- Foot-side half of a plain ankle hinge; it holds the pivot pin.
- Datum: the pivot axis, with the foot below.
- The pin has a 6.03 mm seat and must sit fast. Its 10 mm head lies on the side toward the leg.
- Two M4 button screws, heads 7.6 mm across, fix the part to the foot's frame at 31 and 42 mm below the axis. The frame's flat pad there is 24 mm wide and runs from 25 to 54 mm below.
- A thrust washer, 34 mm across with a 12.3 mm bore, turns against the outer face.
- 450 N passes from the pin to the foot at worst, and the ankle swings 25° one way and 30° the other.
- Every gram on the foot costs the wearer effort.
- 40 a year, worn against sweat.

The pin must stay fast in a thin, light plate. I choose 7075-T6, 2 mm thick: 450 N on a 6 mm seat with 1.7 mm of full bore is 44 MPa, far below yield at about 500. Bare 7075 pits in sweat, most of all beside the stainless pin, so the blank is anodised, about 10 µm thick, and sealed before the seat is made. That leaves the seat and its lead-in bare, so the pin is pressed in with retaining compound, which keeps the sweat out. The compound goes on the pin's 6.03 mm seat alone, since the hinge turns on the rest of the pin.

The outline is laser-cut. A laser edge is not true enough for a press fit, so the 6 mm seat is left closed in the blank, then drilled to 5.8 mm and reamed in a jig. That gives 0.03 mm of press on the 6.03 mm pin. A 0.3 mm lead-in faces the leg, where the pin enters.

The centre is a disc of 17 mm radius, which backs the whole 34 mm washer. From there the sides taper to an 8 mm radius round the lower screw. The screw holes are 4.5 mm, which leaves 5.75 mm of metal round the lower one.

Four 7.5 mm windows lighten the disc at 11 mm radius. They lie beside the pin and above it, away from the tail, so the way from pin to screws stays whole.

CAD program (CadQuery, mm):

```python
"""Lower leaf."""

import math
import cadquery as cq

CLEAR = {3: 3.4, 4: 4.5, 5: 5.5, 6: 6.2}
EDGE = 0.3  # lead-in of the pin's seat
LEAF_R = 17
LOWER_T, LOWER_TIP_R, LOWER_HOLES = 2, 8, (31, 42)
WINDOW_D, WINDOW_R, WINDOW_ANGLES = 7.5, 11, (0, 60, 120, 180)  # lighten the disc beside the pin and above it, away from the tail
BUSH_BORE = 6  # the pin's seat, reamed after the blank is anodised


def polar(r, angle):
    return r * math.cos(math.radians(angle)), r * math.sin(math.radians(angle))


def leaf_outline(tip_y, tip_r):
    """A round centre with a tapering tail."""
    way = math.copysign(1, tip_y)
    c, s = polar(1, way * math.degrees(math.asin((LEAF_R - tip_r) / abs(tip_y))))
    return (
        cq.Workplane("XY")
        .moveTo(LEAF_R * c, LEAF_R * s)
        .threePointArc((0, -way * LEAF_R), (-LEAF_R * c, LEAF_R * s))
        .lineTo(-tip_r * c, tip_y + tip_r * s)
        .threePointArc((0, tip_y + way * tip_r), (tip_r * c, tip_y + tip_r * s))
        .close()
    )


result = (
    leaf_outline(-LOWER_HOLES[1], LOWER_TIP_R)
    .extrude(LOWER_T)
    .faces("<Z")
    .workplane(origin=(0, 0, 0))
    .cskHole(BUSH_BORE, BUSH_BORE + 2 * EDGE, 90)
    .faces(">Z")
    .workplane(origin=(0, 0, 0))
    .pushPoints([polar(WINDOW_R, a) for a in WINDOW_ANGLES])
    .hole(WINDOW_D)
    .faces(">Z")
    .workplane(origin=(0, 0, 0))
    .pushPoints([(0, -y) for y in LOWER_HOLES])
    .hole(CLEAR[4])
)
```
